Four equal legs form the mast inside a human-shaped robot: wide at the foot to clear electronics, narrow where they pass the waist. Radii are from the mast's axis, heights from the leg's foot, in mm.
- Foot: stands square on a flat steel plate, centred at radius 147.
- Waist: passes upright through a 19.4 hole at radius 36.8, in a sheet 585 up.
- Top: ends square under a flat steel cap 843.4 up, again at radius 36.8.
- The shell around it narrows to an inside radius of about 110 at 504 up.
- Worst case, a full tray and a shove: 0.75 kN along one leg at the waist.
- A cable loom climbs between the legs.
- 600 a year.

A single bent tube does it, with no joint between foot and cap. The 19.4 mm hole suits 19.05 mm tube; I take a 1.6 mm wall in S235, which welds easily.

The leg needs three straight runs: upright at the foot, leaning in, then upright again through the waist sheet to the cap. The bends lie 53 and 498 mm up, so it moves in by 110 mm over 445 mm, a lean of 14 degrees. Both have the same 45 mm radius, for one bending die, and lie in one plane. The upper bend ends well below the waist sheet, so the sheet threads onto straight tube.

At that bend, 0.75 kN pushes sideways with 180 N. Held by the sheet 87 mm above, the tube sees about 13 N m, or 37 MPa, plus 9 MPa along it. That is far below yield, and the light wall suffices.

The part in OpenSCAD (millimetres):

```openscad
// Upright. z counts from the floor that the robot stands on: the leg's foot is at z = 321.98. The mast's axis is x = y = 0.

$fn = 96;

SHOULDER_Z = 1186;
THIN = 1.9;
PLATE = 3.42;
THICK = 4.76;
CAP_T = 7.94;
DECK_Z = 70;
PILLAR_L = 120;
DECK_TOP = DECK_Z + PLATE;
MIDDLE_Z = DECK_TOP + PILLAR_L;
MIDDLE_TOP = MIDDLE_Z + THIN;
TOP_Z = MIDDLE_TOP + PILLAR_L;
TOP_TOP = TOP_Z + THIN;
TUBE_D = 19.05;
MAST_WALL = 1.6;
BEND_R = 45;
FOOT_XY = 104;
MAST_XY = 26;
STUB = [25.4, 2.1, 3];
CAP_Z = SHOULDER_Z - STUB[0] / 2 - CAP_T;
UPRIGHT = [
    [FOOT_XY * sqrt(2), TOP_TOP + THICK],
    [FOOT_XY * sqrt(2), 375],
    [MAST_XY * sqrt(2), 820],
    [MAST_XY * sqrt(2), CAP_Z]
];

eps = 0.01;
bend_steps = 8;

lean = atan2(UPRIGHT[1][0] - UPRIGHT[2][0], UPRIGHT[2][1] - UPRIGHT[1][1]);
setback = BEND_R * tan(lean / 2);

// Stations along the centre line: [y, z, tilt about x]
function stations(extra) = concat(
    [[UPRIGHT[0][0], UPRIGHT[0][1] - extra, 0]],
    [for (i = [0 : bend_steps])
        let (a = lean * i / bend_steps)
        [UPRIGHT[1][0] - BEND_R + BEND_R * cos(a),
         UPRIGHT[1][1] - setback + BEND_R * sin(a), a]],
    [for (i = [0 : bend_steps])
        let (a = lean * (1 - i / bend_steps))
        [UPRIGHT[2][0] + BEND_R - BEND_R * cos(a),
         UPRIGHT[2][1] + setback - BEND_R * sin(a), a]],
    [[UPRIGHT[3][0], UPRIGHT[3][1] + extra, 0]]
);

// Solid round bar along the bent line, longer by extra at both ends
module bent_rod(r, extra = 0) {
    path = stations(extra);
    n = $fn;
    last = len(path) - 1;
    polyhedron(
        points = [for (s = path, j = [0 : n - 1])
            let (t = 360 * j / n)
            [r * cos(t),
             s[0] + r * sin(t) * cos(s[2]),
             s[1] + r * sin(t) * sin(s[2])]],
        faces = concat(
            [[for (j = [0 : n - 1]) j]],
            [for (i = [0 : last - 1], j = [0 : n - 1])
                let (k = (j + 1) % n)
                [i * n + j, (i + 1) * n + j, (i + 1) * n + k, i * n + k]],
            [[for (j = [n - 1 : -1 : 0]) last * n + j]]
        ),
        convexity = 4
    );
}

module tube() {
    difference() {
        bent_rod(TUBE_D / 2);
        bent_rod(TUBE_D / 2 - MAST_WALL, eps);
    }
}

tube();
```
